Two arms carry the cutting head of a slope mower and swing on fixed 60 mm pivots inside the chassis walls. Design the bearing housing in each arm.

- It takes a bought plain bush, 60 mm bore, 65 mm outside, 30 mm long.
- Along the pivot there are 33 mm between the chassis wall and a retaining ring, and the arm must turn freely between them.
- The arm is 8 mm steel plate. Its outer face lies 14 mm from the wall.
- The arm leaves room for a housing of up to 90 mm diameter.
- On a steep side slope the raised head and its actuator load one pivot with up to 3.5 kN. The swing is slow, over 35 degrees.
- Both bushes must line up once the arms are joined by their cross tube.
- 300 a year.

A plain ring does the job: 76 mm outside, 65 mm bore, 32 mm long. The length leaves 0.5 mm of play at each end and holds the 30 mm bush 1 mm inside both faces.

I turn it from S355, because it is welded into the arm. It stands 10.5 mm out of the arm on one side and 13.5 mm on the other, which gives room for a weld all round on both sides. The 5.5 mm wall keeps the bush round under its press fit.

Welding would pull two finished bores out of line. The bore therefore gets its final size on the welded frame, both hubs in one setting. Lead-ins of 0.5 mm start the bush.

The load is light: 3,500 N / (60 × 30 mm) = 1.9 MPa on the bush.

CAD program (OpenSCAD, mm):

```openscad
// Lift hub.

$fn = 192;

BUSH = [60, 65, 30];
LEAD_IN = 0.5;
SLEEVE_D = 76;
LIFT_HUB_L = 32;

eps = 0.01;

// A turned cylinder, with a lead-in on every outer corner.
module shaft(d, length, lead = LEAD_IN) {
    rotate_extrude()
        polygon([
            [0, 0],
            [d / 2 - lead, 0],
            [d / 2, lead],
            [d / 2, length - lead],
            [d / 2 - lead, length],
            [0, length]
        ]);
}

// A bore along z, with a lead-in at each mouth.
module through(d, length, lead = LEAD_IN) {
    rotate_extrude()
        polygon([
            [0, -eps],
            [d / 2 + lead + eps, -eps],
            [d / 2, lead],
            [d / 2, length - lead],
            [d / 2 + lead + eps, length + eps],
            [0, length + eps]
        ]);
}

inside = BUSH[1];
outside = SLEEVE_D;
length = LIFT_HUB_L;

difference() {
    shaft(outside, length);
    through(inside, length);
}
```
